- Right side wall of a drone's parcel bay; it also carries the release shaft's bearings. 100 a year.
- Datum: deck underside (z = 0), the bay's side face (x = 0, outboard positive), the bay's middle (y = 0, aft positive).
- Deck: M3 nuts at x = 12, y = ±80 and ±170.
- The bay is 426 mm long. A 420 × 220 mm box side slides past, 3 mm away.
- Shaft along y at x = 11, z = −65. Its two bearing blocks sit against the wall at y = −148 and 178, each with M3 threads 11 mm above and below the shaft.
- Two hooks, 6 mm thick, at y = −140 and 170 swing through the wall below z = −87.
- Load: 27 N from the parcel in level flight, 48 N at full thrust.
- Room below the deck ends at z = −109. Forward of y = −160 the drone's belly rises, and at the bay's front end the room ends at about z = −90.

What is wanted is a smooth side for the box and a firm place for two bearings, hung from a deck. A single angle of sheet does both. It is 5052-H32, 1.2 mm thick, because that alloy takes the tight 1.5 mm inside bend without cracking. It is cut by laser and bent once.

The 19 mm flange turns outboard, away from the box, and has four 3.4 mm holes for the deck's nuts. The wall is 425 mm long and hangs 106 mm down, far enough to pass both bearing blocks and guide the box to its lower edge. The blocks' four screws go in from the bay. Their button heads stand 1.65 mm proud and leave the box 1.35 mm of its 3 mm; cap screws, with heads 3 mm high, would touch it.

Each hook gets an 8 mm slot, open at the bottom, with 1 mm on either side. The slots sit about 8 mm from the blocks' centres, so the hooks' load goes almost straight into the bearings.

In flight at most 48 N hangs on the whole rail, so three 76 mm long windows between the bearings take out unused metal. Their corners are rounded to 12 mm. The front lower corner is cut back to stay inside the rising belly.

CAD program (OpenSCAD, mm):

```openscad
// Right cargo rail.

$fn = 96;

ARM_Z = 430;  // plane of the arms above the floor
FLOOR_T = 1.2;
DECK_GAP = 38;
FLOOR_Z = ARM_Z - DECK_GAP / 2;
UNDER_Z = FLOOR_Z - FLOOR_T;
PARCEL = [350, 420, 220];
BAY_Y = PARCEL[1] / 2 + 3;
M3_CLEAR = 3.4;
RAIL_T = 1.2;
RAIL_BEND = 1.5;
RAIL_FLANGE = 19;
RAIL_FOOT = 304;
END_FOOT = 328;
RAIL_SCREW = 12;
RAIL_SCREW_YS = [-170, -80, 80, 170];
SHAFT_Z = 345;
HOOK_YS = [-140, 170];
HOOK_T = 6;
BLOCK_SCREW = 11;
BLOCK_YS = [HOOK_YS[0] - 8.3, HOOK_YS[1] + 8.3];
SIDES = [1, -1];
RAIL_L = 2 * BAY_Y - 1;
eps = 0.01;

function arc(c, r, from, to, n = 24) =
    [for (i = [0:n]) let (a = from + (to - from) * i / n) c + r * [cos(a), sin(a)]];

module holes(places, d, depth) {
    for (p = places)
        translate([p[0], p[1], p[2] - depth - eps])
            cylinder(d = d, h = depth + 2 * eps);
}

module window(x0, y0, x1, y1, radius) {
    translate([x0 + radius, y0 + radius])
        offset(r = radius)
            square([x1 - x0 - 2 * radius, y1 - y0 - 2 * radius]);
}

module rail_wall() {
    foot = RAIL_FOOT - UNDER_Z;
    shaft = SHAFT_Z - UNDER_Z;
    top = -5 + eps;  // runs into the bent section

    difference() {
        polygon([
            [-RAIL_L / 2, top],
            [-RAIL_L / 2, END_FOOT - UNDER_Z],
            [-160, foot + 6],
            [-120, foot],
            [RAIL_L / 2, foot],
            [RAIL_L / 2, top]
        ]);
        for (y = HOOK_YS)
            window(y - HOOK_T / 2 - 1, foot - 5, y + HOOK_T / 2 + 1, shaft - 22, 2);
        for (y = [-112, -22, 68])
            window(y, foot + 14, y + 76, -18, 12);
        for (y = BLOCK_YS, e = SIDES)
            translate([y, shaft + e * BLOCK_SCREW])
                circle(d = M3_CLEAR);
    }
}

module section() {
    bend = [RAIL_T + RAIL_BEND, -RAIL_T - RAIL_BEND];

    polygon(concat(
        [[RAIL_FLANGE, -RAIL_T], [RAIL_FLANGE, 0]],
        arc(bend, RAIL_BEND + RAIL_T, 90, 180),
        [[0, -5], [RAIL_T, -5]],
        arc(bend, RAIL_BEND, 180, 90)
    ));
}

difference() {
    union() {
        rotate([90, 0, 0])
            linear_extrude(height = RAIL_L, center = true)
                section();
        rotate([90, 0, 90])
            linear_extrude(height = RAIL_T)
                rail_wall();
    }
    holes([for (y = RAIL_SCREW_YS) [RAIL_SCREW, y, 0]], M3_CLEAR, RAIL_T);
}
```
